Each finger of a robot gripper is pulled shut by a link from a crank. Design that link; with two per gripper we need 400 a year.

Datum: the crank's axis. The link's crank pivot circles at 14 mm from it, and its other pivot slides on a straight line through the axis, from 15 to 37 mm out. The crank must not reach a dead point within that travel.

Both pivots turn on brass bushes of 4.5 mm, with 2.8 mm free between flange and seat. One bush enters from each side of the link.

Four screw heads stand in the link's plane, on the crank's face: 3.8 across, on a circle of 16, at 45° to the pivots. The link passes over this area when the fingers shut. At motor stall it carries up to 120 N, at the open end.

Length first. With 14 mm of crank, a link of 23 mm would reach dead centre exactly at 37; 24 mm moves that out to 38.

With the fingers shut, a straight link would pass 8.1 mm from the axis, right across a screw head. So it bows outward in a half circle of 12 mm mean radius and leaves the heads inside the bow.

The bow costs strength. At its crown 120 N acts 12 mm off line: 1,440 N mm on a 6 x 2.5 section of 15 mm³ gives 96 MPa, plus 8 of direct load. Even with the extra stress on the inside of a tight curve, 6061-T6 has ample margin.

It is laser-cut from 2.5 mm sheet, which leaves 0.3 mm between flange and seat. Both eyes, 8.5 across, are drilled to 4.7 in one jig that holds their distance, and each is chamfered on the side where its bush enters. Anodising finishes it.

The part in CadQuery (millimetres):

```python
"""Gripper link. Half round, so that it clears the screw heads on the crank when the fingers shut.

The origin is the link's crank pivot, 14 mm from the crank's axis; x runs to the other pivot.
z = 0 is the face away from the crank, and z points toward the crank.
"""

import cadquery as cq

LINK_L, LINK_W, LINK_T, LINK_EYE = 24, 6, 2.5, 8.5
BUSH_D = 4.5
BUSH_EDGE = 0.3
PIVOT_PLAY = 0.2

outer_r = (LINK_L + LINK_W) / 2
inner_r = (LINK_L - LINK_W) / 2
hole_d = BUSH_D + PIVOT_PLAY

eyes = (
    cq.Workplane("XY")
    .pushPoints([(0, 0), (LINK_L, 0)])
    .circle(LINK_EYE / 2)
    .extrude(LINK_T)
)

link = (
    cq.Workplane("XY")
    .moveTo(LINK_L / 2 - outer_r, 0)
    .threePointArc((LINK_L / 2, outer_r), (LINK_L / 2 + outer_r, 0))
    .lineTo(LINK_L / 2 + inner_r, 0)
    .threePointArc((LINK_L / 2, inner_r), (LINK_L / 2 - inner_r, 0))
    .close()
    .extrude(LINK_T)
    .union(eyes)
)
link = link.edges("|Z").filter(lambda e: 1 < e.Center().y < LINK_EYE).fillet(2)

# each bush goes in from its own side
link = (
    link.faces(">Z")
    .workplane(origin=(LINK_L, 0, 0))
    .cskHole(hole_d, hole_d + 2 * BUSH_EDGE, 90)
)
link = (
    link.faces("<Z")
    .workplane(origin=(0, 0, 0))
    .cskHole(hole_d, hole_d + 2 * BUSH_EDGE, 90)
)

result = link
```
